Each rotor of our toy quadcopter needs a holder that joins motor, arm and foot. Datum: motor axis = z, floor z = 0, arm towards -x; mm.

- Motor: can 7.0 × 20, top at z = 26.8, with a 2.5 nose and a 1 mm shaft above. Peak torque 2 mNm. It runs warm and needs air.
- Propeller hub: underside at z = 28.
- Arm: 2.5 square carbon tube, bore 1.7, axis z = 21.25, ending 6.2 from the motor axis. It mustn't be drilled.
- Foot: a cup on the can's lower end, top at z = 15.8. On each ±y side it has a loop, open 4.4 wide and out to y = 4.65, underside z = 14.7. It must stay on.
- Two 0.65 leads rise from the foot at x = -4.7 and go into the tube. They are threaded before the motor goes in.
- Hard landings push the foot up with 3.75 N, as far out as x = 8.7.

Quantity: 240,000 a year.

The can must not turn or drop, yet moulded bores vary. So the bore is 7.06 mm and only six narrow ribs, at 6.88 mm, grip the 7.0 mm can. The torque asks little of them: 2 / 3.5 = 0.6 N at the can's surface. A 1 mm lip stops the can at the top.

PA6 stands the motor's warmth and is springy enough for the two latches, 0.6 mm thick, which reach down through the foot's loops and hook under them.

The tube sits 6.9 mm deep in a 2.44 mm square socket, whose length spreads a landing's 3.75 × 18.3 = 69 N·mm. A 1.2 mm screw in a side boss bears on the tube's outside, so the carbon stays whole. A ramp under the socket leads the wires from the empty bore straight into the tube.

Injection moulding suits the number. The halves open sideways and form three cooling slots a side; one slide cores the motor's seat, another the socket.

The part in CadQuery (millimetres):

```python
"""Motor cage."""

import math
import cadquery as cq

RIM_Z = 23.5  # the arm's height is reckoned down from here
MOTOR_D = 7
MOTOR_TOP = 26.8
SET_SCREW_L = 2.5
SET_PILOT_D = 1
ARM_W = 2.5
HUB_WALL = 1
ARM_Z = RIM_Z - HUB_WALL - ARM_W / 2
ARM_SEAT = 6.2  # from the motor's axis to the arm's outer end
BARREL_D, BARREL_BORE, SPINE_X, SPINE_W = 8.6, 7.06, 5.7, 4.2
CRUSH_RIBS, CRUSH_ARC, CRUSH_D = 6, 10, 6.88  # count, degrees, bore: only these grip the can, also in damp and warm nylon, and a worn motor pushes out
NECK_W, STEP_L, STEP_H = 3.4, 1.3, 0.9  # above the socket the spine is narrower, with a step at its foot
CAGE_TOP, CAGE_BOTTOM, CAGE_HOLE = 27.8, 17.7, 4.6
SLOT_H, SLOT_PITCH = 1.6, 3.1
SOCKET_END, SET_BOSS_D = 13.1, 3.6
SET_X, SET_HEAD_Y, SET_GAP = 9.2, ARM_W / 2 + SET_SCREW_L, 0.3  # the tip bears on the tube while the head is still clear of its boss
SET_BOSS_Y = SET_HEAD_Y - SET_GAP
LATCH_W, LATCH_Y, LATCH_T, LATCH_TIP, LATCH_BARB = 4, 4, 0.6, 13.2, 0.4
CHANNEL_W = 1.8
CHANNEL_RAMP = 0.9
FOOT_TOP = 15.8
LOOP_T = 1.1
DRAFT, LEAD_IN, GRIP, PLAY = 1, 0.3, 0.03, 0.15  # GRIP: how much a tight fit overlaps on each side


def side_slots(heights, high, half_long, inner):
    """Slots from both sides, in to y = inner, each with its draft."""
    return (
        cq.Workplane("XZ", origin=(0, -inner, 0))
        .pushPoints([(0, z) for z in heights])
        .rect(2 * half_long, high)
        .extrude(BARREL_D / 2, taper=-DRAFT)
        .mirror("XZ", union=True)
    )


def side_plate(points, width):
    """A plate across y = 0, its outer corners rounded."""
    return (
        cq.Workplane("XZ", origin=(0, width / 2, 0))
        .polyline(points)
        .close()
        .extrude(width)
        .edges("|Y")
        .filter(lambda e: abs(e.Center().x) > MOTOR_D / 2)
        .fillet(0.3)
    )


def cage_outside():
    barrel = cq.Workplane("XY", origin=(0, 0, CAGE_BOTTOM)).circle(BARREL_D / 2).extrude(CAGE_TOP - CAGE_BOTTOM)
    low, high = ARM_Z - SPINE_W / 2, ARM_Z + SPINE_W / 2
    spine = side_plate(
        [(SPINE_X, CAGE_BOTTOM), (SPINE_X, CAGE_TOP), (0, CAGE_TOP), (0, high), (-SOCKET_END, high),
         (-SOCKET_END, low), (-SPINE_X, low), (-SPINE_X, CAGE_BOTTOM)],
        SPINE_W,
    )
    step = high + STEP_H
    neck = side_plate(
        [(0, ARM_Z), (0, CAGE_TOP), (-SPINE_X, CAGE_TOP), (-SPINE_X, step),
         (-SPINE_X - STEP_L, step), (-SPINE_X - STEP_L, ARM_Z)],
        NECK_W,
    )
    boss = cq.Workplane("XZ").center(-SET_X, ARM_Z).circle(SET_BOSS_D / 2).extrude(SET_BOSS_Y)
    # two latches that snap into the foot's loops and shut the motor in
    back, catch, root = LATCH_Y + LATCH_T, FOOT_TOP - LOOP_T - PLAY, CAGE_BOTTOM + SLOT_H
    latches = (
        cq.Workplane("YZ", origin=(-LATCH_W / 2, 0, 0))
        .polyline([
            (LATCH_Y, LATCH_TIP), (back - 0.1, LATCH_TIP), (back + LATCH_BARB, catch - 0.2), (back + LATCH_BARB, catch), (back, catch), (back, root),
            (MOTOR_D / 2, root), (MOTOR_D / 2, CAGE_BOTTOM), (LATCH_Y - 0.05, CAGE_BOTTOM),
        ])
        .close()
        .extrude(LATCH_W)
        .mirror("XZ", union=True)
    )
    slots = side_slots([MOTOR_TOP - SLOT_H / 2 - k * SLOT_PITCH for k in range(3)], SLOT_H - 0.1, BARREL_D / 2, SPINE_W / 2)
    return barrel.union(spine).union(neck).union(boss).union(latches).cut(slots)


def motor_seat(mouth, floor):
    """The bore for the 7 mm can, from its mouth with a lead-in to the face that the can stops on."""
    way, r = math.copysign(1, floor - mouth), BARREL_BORE / 2
    return (
        cq.Workplane("XZ")
        .polyline([(0, mouth), (r + LEAD_IN / 2, mouth), (r, mouth + way * LEAD_IN), (r, floor), (0, floor)])
        .close()
        .revolve(360, (0, 0, 0), (0, 1, 0))
    )


def crush_rib():
    crest, wall = CRUSH_D / 2, BARREL_BORE / 2 + 0.1
    return (
        cq.Workplane("XZ")
        .polyline([(wall, CAGE_BOTTOM + LEAD_IN), (wall, MOTOR_TOP), (crest, MOTOR_TOP), (crest, CAGE_BOTTOM + 3 * LEAD_IN)])
        .close()
        .revolve(CRUSH_ARC, (0, 0, 0), (0, 1, 0))
    )


def cage_bore():
    bore = motor_seat(CAGE_BOTTOM, MOTOR_TOP)
    rib = crush_rib()
    for k in range(CRUSH_RIBS):
        angle = 180 / CRUSH_RIBS - CRUSH_ARC / 2 + k * 360 / CRUSH_RIBS
        bore = bore.cut(rib.rotate((0, 0, 0), (0, 0, 1), angle))
    hole = cq.Workplane("XY", origin=(0, 0, MOTOR_TOP)).circle(CAGE_HOLE / 2).extrude(CAGE_TOP - MOTOR_TOP)
    # the leads' way up; over the ramp they pass straight from the empty seat out through the socket
    sill, roof = ARM_Z - ARM_W / 2 + GRIP, ARM_Z + CHANNEL_W / 2
    channel = (
        cq.Workplane("XZ", origin=(0, CHANNEL_W / 2, 0))
        .polyline([
            (0, CAGE_BOTTOM), (0, roof), (-ARM_SEAT, roof), (-ARM_SEAT, sill), (-ARM_SEAT - CHANNEL_RAMP, sill - CHANNEL_RAMP),
            (-ARM_SEAT - CHANNEL_RAMP, CAGE_BOTTOM),
        ])
        .close()
        .extrude(CHANNEL_W)
    )
    return bore.union(hole).union(channel)


def cage_socket():
    mouth, w = ARM_W + 2 * LEAD_IN, ARM_W - 2 * GRIP
    return (
        cq.Workplane("YZ", origin=(-SOCKET_END, 0, ARM_Z))
        .rect(mouth, mouth)
        .workplane(offset=LEAD_IN)
        .rect(w, w)
        .workplane(offset=SOCKET_END - LEAD_IN - ARM_SEAT)
        .rect(w, w)
        .loft(ruled=True)
    )


set_pilot = cq.Workplane("XZ").center(-SET_X, ARM_Z).circle(SET_PILOT_D / 2).extrude(SET_BOSS_Y)

result = cage_outside().cut(cage_bore()).cut(cage_socket()).cut(set_pilot)
```
